- Keeps a live plate from touching the rims of battery cells, which have the opposite polarity.
- It lies between a plastic holder, which ends level with the cells' shoulders, and the plate 1.7 mm above.
- Datum: hull axis. 30 cells, 18.4 mm in diameter, at 19.6 pitch in staggered rows 16.97 apart, the lowest 64 below the axis; places per row 3, 6, 7, 6, 7, 6.
- Posts of 9.6 mm take the places at (±29.4, −47) and (±49, 20.9). At (0, 3.9) the holder has a well, level with its face, for a 6 mm thermistor that goes in through the sheet. 10 mm runners pass at (±37.3, −64.5) and (±64.5, 37.3).
- The plate is a 75 mm radius disc, 132 wide, cut off 29 above the axis but for a 12 mm wide tab in the middle, which rises to 50. It is soldered over each cell's middle on a 4 mm pad.
- A venting cell must blow out sideways under the plate.
- The holder's edge lies at 78.3 mm radius.
- 480 a year.

Soldering takes place right above this sheet, so a thermoplastic film could shrink or melt. Phenolic laminate bears the heat. At 0.5 mm it leaves 1.2 mm under the plate for a venting cell's gas.

The hole over each cell is a compromise. At 17 mm it covers the outer 0.7 mm of the can's rim all round, yet its edge stays 6.5 mm from the soldered pad. Between neighbouring holes 2.6 mm of sheet remains, and between a hole and the edge 1.4 mm at the narrowest place.

Its outline follows the plate's but stands 2.8 mm beyond it, so a slightly shifted plate still can't reach a can. That puts its edge at 77.8 mm radius, just inside the holder's. Only the plate's tab crosses the edge, above the topmost cans. Posts pass through 11 mm holes, and the lower runners through notches of the same width at the edge. Another 11 mm hole keeps the thermistor's well open. The upper runners pass 0.45 mm above the sheet's top edge.

The laminate is glued to the holder, so it can't slide while the plate is fitted. The sheets are milled in a stack clamped between two boards, which makes the narrow webs without cracking them. A laser would char the edges, and char conducts.

The model, in OpenSCAD:

```openscad
// Cell insulator.

$fn = 96;

CELL_PITCH = 19.6;
CELL_ROWS = [3, 6, 7, 6, 7, 6];
CELL_LOW = -64;
INSULATOR_T = 0.5;
INSULATOR_HOLE_D = 17;  // its holes keep over 6 from the soldered pads
INSULATOR_OVER = 2.8;  // its edge stands beyond the bus plate's
POST_D = 9.6;
RUNNER_R = 74.5;
RUNNER_CLOCKS = [150, 210];
BUS_R = 75;
BUS_W = 132;
BUS_TOP = 29;
EPS = 0.1;

LATTICE = [
    for (row = [0 : len(CELL_ROWS) - 1])
        for (k = [0 : CELL_ROWS[row] - 1])
            [(k - (CELL_ROWS[row] - 1) / 2) * CELL_PITCH,
             CELL_LOW + row * CELL_PITCH * sqrt(3) / 2]
];
ROD_PLACES = [4, 7, 29, 34];  // four places of the lattice take the tie rods
PROBE_PLACE = 25;  // and the middle one the pack's thermistor
POST_PLACES = concat(ROD_PLACES, [PROBE_PLACE]);
POSTS = [for (k = POST_PLACES) LATTICE[k]];
CELLS = [
    for (k = [0 : len(LATTICE) - 1])
        if (len([for (p = POST_PLACES) if (p == k) p]) == 0) LATTICE[k]
];

function polar(r, angle) = [r * cos(angle), r * sin(angle)];

RUNNERS = [for (clock = RUNNER_CLOCKS) polar(RUNNER_R, 90 + clock)];  // these pass through the sheet's edge

module holes(places, d, h) {
    for (p = places)
        translate([p[0], p[1], -EPS])
            cylinder(d = d, h = h + 2 * EPS);
}

// Covers the ends of a brick's cells, clear of its posts and runners.
module brick_face(t, over = 0) {
    difference() {
        linear_extrude(height = t)
            intersection() {
                circle(r = BUS_R + over, $fn = 360);
                translate([-BUS_W / 2 - over, BUS_TOP + over - 2 * BUS_R])
                    square([BUS_W + 2 * over, 2 * BUS_R]);
            }
        holes(concat(POSTS, RUNNERS), POST_D + 2 * 0.7, t);
    }
}

module insulator() {
    difference() {
        brick_face(INSULATOR_T, INSULATOR_OVER);
        holes(CELLS, INSULATOR_HOLE_D, INSULATOR_T);
    }
}

insulator();
```
